Cleaners change the disc brushes of a scrubbing robot by hand, from below and without seeing the joint. The hub on the motor shaft must drive the brush and also hold it up when the deck lifts.

Datum: the flat steel face of the brush's coupling ring, square to the shaft.
- Shaft: 16 mm, with a 5 mm key, 18 mm long and 2 mm proud. Its collar sits 22 mm above the datum and its end 0.3 mm above it, with an M6 thread.
- Brush: 0.85 kg. Its supplier cuts a socket 14 mm deep to the hub's outline, 0.3 mm clear all round, anywhere within 92 mm diameter. A 32 mm hole runs through the ring and brush under the shaft's end, with room for a washer and screw head.
- Torque: 4 N m at 270 rpm, 8 N m peak.
- Water and detergent all round.
- Yearly need: 1,200.

Driving and holding are separate jobs here. Three lobes carry the torque, and three magnets carry the weight, so the brush goes on with a push and a short turn to any of three positions.

The lobes' outer faces lie 37 mm from the axis, inside the 92 mm allowed. A 1 mm chamfer round the lower edge helps them find the socket. The magnet pockets are 10.1 mm wide and 4 mm deep, one in each lobe at 25 mm radius, and open on the face that meets the steel ring.

The hub is 22 mm thick, so a washer and screw on the shaft's end clamp it against the collar. At 8 N m the key pushes with 1,000 N on 2 × 18 mm, or 28 MPa, which 6061 aluminium takes easily.

It is milled from both faces, reamed and broached, then anodised against the detergent.

The part in CadQuery (millimetres):

```python
"""Brush hub."""

import math
import cadquery as cq

HUB_H = 22
SHAFT_D = 16
KEY = (5, 10.3)
MAGNET = (10, 4, 25)


def polar(r, degrees):
    return (r * math.cos(math.radians(degrees)), r * math.sin(math.radians(degrees)))


def from_axis(edge):
    return math.hypot(edge.Center().x, edge.Center().y)


lobes = [c for a in (90, 210, 330) for c in (polar(39, a - 17), polar(39, a + 17), polar(19, a + 60))]

hub = cq.Workplane("XY").polyline(lobes).close().extrude(HUB_H)
hub = hub.edges("|Z").filter(lambda e: from_axis(e) > 30).fillet(8)
hub = hub.edges("|Z").filter(lambda e: from_axis(e) < 20).fillet(12)
hub = hub.faces("<Z").edges().chamfer(1)

shaft = cq.Workplane("XY").circle(SHAFT_D / 2).extrude(HUB_H)
keyway = cq.Workplane("XY").center(KEY[1] / 2, 0).rect(KEY[1], KEY[0]).extrude(HUB_H)  # DIN 6885 keyway
magnets = (
    cq.Workplane("XY")
    .polarArray(MAGNET[2], 90, 360, 3)
    .circle((MAGNET[0] + 0.1) / 2)
    .extrude(MAGNET[1])
)

result = hub.cut(shaft).cut(keyway).cut(magnets)
```
